- Carries one wheel drive of an outdoor rover, and holds the box's bent hull, side skin and lid together.
- All positions from the axle centre, y along, z up.
- Hull inside: faces at y ±145.0, floor at z −51.0, top z 217.7; slopes at 50° from z 55, up to half a millimetre out.
- Hull screws M4, in the frame's mid-plane: z 70, 128 and 203 on both faces; y 0 and ±36 in the floor. Lid screws M4 at y ±92.
- Drive: 66 mm pilot, four M6 screws on an 82 mm circle at 45°, and a 5 mm dowel at z 41 that clocks it.
- A thin skin is bonded to the outer side, with sensors 52 mm wide behind it, centred at y ±108, z 150 to 202.
- Worst shock: 1,030 N up at the tyre, 69 mm outside the wall, with 824 N sideways 165 mm below the axle.
- Thickness up to 15 mm. 150 a year.

The shock puts about 207 N m and 824 N outward on the drive's flange, which pulls up to 1.45 kN in one M6 screw. A 9.53 mm plate of 6061-T6 gives that thread 1.6 diameters. It also leaves 2.8 mm of metal on each side of the M4 threads in its edge. The plate is laser cut; the holes are then drilled, tapped and reamed in a jig that locates on the lower edge.

Around the 66.3 mm bore the metal stays solid, 88 mm wide and down to the floor, so the upward and outward forces go straight into the floor screws. These stand in one row, with a lever of only 4.8 mm to the plate's faces, and can't hold the 207 N m as well. A 16 mm bar crosses above the bore; with the bonded skin, it must hold the boss upright from the hull's faces. Elsewhere a 10 mm rim is enough for the M4 threads and backs the whole seam. The large upper window leaves room for the sensors.

The frame bears on the hull's faces and floor only. A gap of 0.6 mm along the slopes keeps bending errors out of the fit. How far the boss gives under the side shock is still to be tested.

The part in FreeCAD (millimetres):

```python
"""Side frame. Carries the wheel drive, and backs the whole seam and the lid's gasket.

Drawn flat, from the axle centre: x runs along the box (the brief's y), y up (the brief's z), and z outward from the inner face.
"""

import math
import FreeCAD as App
import Part
from FreeCAD import Vector

BOX_L = 296
BOX_TOP = 222
KNEE_Z = 54
FLOOR_Z, BELLY_ANGLE = -54, 50  # belly
SHEET = 3.04
FRAME_T = 9.53
FRAME_RIM, FRAME_BAR, FRAME_BOSS = 10, (38, KNEE_Z), 88  # its rim, the bar over the axle, the boss round it
SLOPE_GAP = 0.6
BEND_R = SHEET  # rounds the boxes' edges
LID_T = 2.28
GASKET_GAP = 2
LID_Z = BOX_TOP - LID_T
WALL_TOP = LID_Z - GASKET_GAP
FLOOR_Y = BOX_L / 2 - (KNEE_Z - FLOOR_Z) / math.tan(math.radians(BELLY_ANGLE))
FACE_SCREW_Z = (203, 128, 70)
FLOOR_SCREW_Y, FLOOR_THREAD_L = (-36, 0, 36), 11
LID_SIDE_Y = 92
PITCH = {3: 0.5, 4: 0.7, 5: 0.8, 6: 1, 8: 1.25}
TAP_DRILL = {3: 2.5, 4: 3.3, 5: 4.2, 6: 5, 8: 6.8}
DOWEL_D = 5
CARTRIDGE_PILOT = 66
CARTRIDGE_PCD = 82
CARTRIDGE_DOWEL = (0, CARTRIDGE_PCD / 2)


def sin(angle):
    return math.sin(math.radians(angle))


def cos(angle):
    return math.cos(math.radians(angle))


def tan(angle):
    return math.tan(math.radians(angle))


def ring(pcd, count=4, start=45):
    """Points on a bolt circle."""
    return [(pcd / 2 * cos(start + 360 * k / count), pcd / 2 * sin(start + 360 * k / count)) for k in range(count)]


def rounded(corners):
    """A face from corners (x, y) or (x, y, radius)."""
    points = [Vector(c[0], c[1], 0) for c in corners]
    arcs, ends = [], []
    for k, corner in enumerate(corners):
        here = points[k]
        if len(corner) == 2:
            arcs.append(None)
            ends.append((here, here))
            continue
        radius = corner[2]
        back = (points[k - 1] - here).normalize()
        ahead = (points[(k + 1) % len(points)] - here).normalize()
        half_angle = back.getAngle(ahead) / 2
        length = radius / math.tan(half_angle)
        start, end = here + back * length, here + ahead * length
        middle = here + (back + ahead).normalize() * (radius / math.sin(half_angle) - radius)
        arcs.append(Part.Arc(start, middle, end).toShape())
        ends.append((start, end))
    edges = []
    for k, arc in enumerate(arcs):
        edges.append(Part.LineSegment(ends[k - 1][1], ends[k][0]).toShape())
        if arc:
            edges.append(arc)
    return Part.Face(Part.Wire(edges))


def mirrored(half):
    """Corners of an outline's other half."""
    return [(-x, *rest) for x, *rest in half[::-1]]


def crossing(first, second):
    """Where two lines meet; each is the angle of its normal and its distance from the origin."""
    (a, p), (b, q) = first, second
    return (p * sin(b) - q * sin(a)) / sin(b - a), (q * cos(a) - p * cos(b)) / sin(b - a)


def drill_depth(size, thread_l):
    return thread_l + 3 * PITCH[size]


def blind_thread(size, thread_l, top, down):
    """A tapped hole down from its top, with the tap drill's point."""
    core, deep = TAP_DRILL[size] / 2, drill_depth(size, thread_l)
    thread = Part.makeCylinder(size / 2, thread_l, top, down)
    drill = Part.makeCylinder(core, deep - thread_l, top + down * thread_l, down)
    point = Part.makeCone(core, 0, core / tan(59), top + down * deep, down)
    return thread.fuse(drill).fuse(point)


def slope_line(inset):
    return BELLY_ANGLE - 90, FLOOR_Y * sin(BELLY_ANGLE) - FLOOR_Z * cos(BELLY_ANGLE) - inset


def side_view(inset, slope_inset, radius):
    """A box seen from its side: faces and floor lie by one inset inside the hull's skin, the slopes by the other."""
    slope = slope_line(slope_inset)
    half = [(BOX_L / 2 - inset, WALL_TOP), (*crossing((0, BOX_L / 2 - inset), slope), radius), (*crossing((90, FLOOR_Z + inset), slope), radius)]
    return rounded(half + mirrored(half))


def frame_outline():
    """It bears on the hull's floor and faces only, so the angles of the bends don't matter."""
    edge, top, slope = BOX_L / 2 - SHEET - FRAME_RIM, WALL_TOP - FRAME_RIM, slope_line(SHEET + SLOPE_GAP + FRAME_RIM)
    upper = [(edge, FRAME_BAR[1], 10), (edge, top, 4)]
    lower = [(FRAME_BOSS / 2, FRAME_BAR[0], 10), (*crossing((90, FRAME_BAR[0]), slope), 6), (*crossing((0, FRAME_BOSS / 2), slope), 6)]
    outline = side_view(SHEET, SHEET + SLOPE_GAP, BEND_R + 1)
    for window in (upper + mirrored(upper), lower, mirrored(lower)):
        outline = outline.cut(rounded(window))
    pilot = Part.Face(Part.Wire(Part.makeCircle(CARTRIDGE_PILOT / 2 + 0.15)))
    return outline.cut(pilot).Faces[0]


def frame_edge(u, z, *outward):
    """A hole's top on the frame's edge, and its direction into the frame."""
    return Vector(u, z, FRAME_T / 2), Vector(*outward, 0) * -1


FRAME_RIM_THREADS = [frame_edge(s * (BOX_L / 2 - SHEET), z, s, 0) for s in (-1, 1) for z in FACE_SCREW_Z] + [frame_edge(s * LID_SIDE_Y, WALL_TOP, 0, 1) for s in (-1, 1)]
FRAME_FLOOR_THREADS = [frame_edge(y, FLOOR_Z + SHEET, 0, -1) for y in FLOOR_SCREW_Y]

part = frame_outline().extrude(Vector(0, 0, FRAME_T))
holes = [Part.makeCylinder(6 / 2, FRAME_T, Vector(x, y, 0)) for x, y in ring(CARTRIDGE_PCD)]
holes.append(Part.makeCylinder(DOWEL_D / 2, FRAME_T, Vector(*CARTRIDGE_DOWEL, 0)))
holes += [Part.makeCylinder(4 / 2, FRAME_RIM + 1, top, down) for top, down in FRAME_RIM_THREADS]
holes += [blind_thread(4, FLOOR_THREAD_L, top, down) for top, down in FRAME_FLOOR_THREADS]

result = part.cut(holes).removeSplitter()
Part.show(result)
```
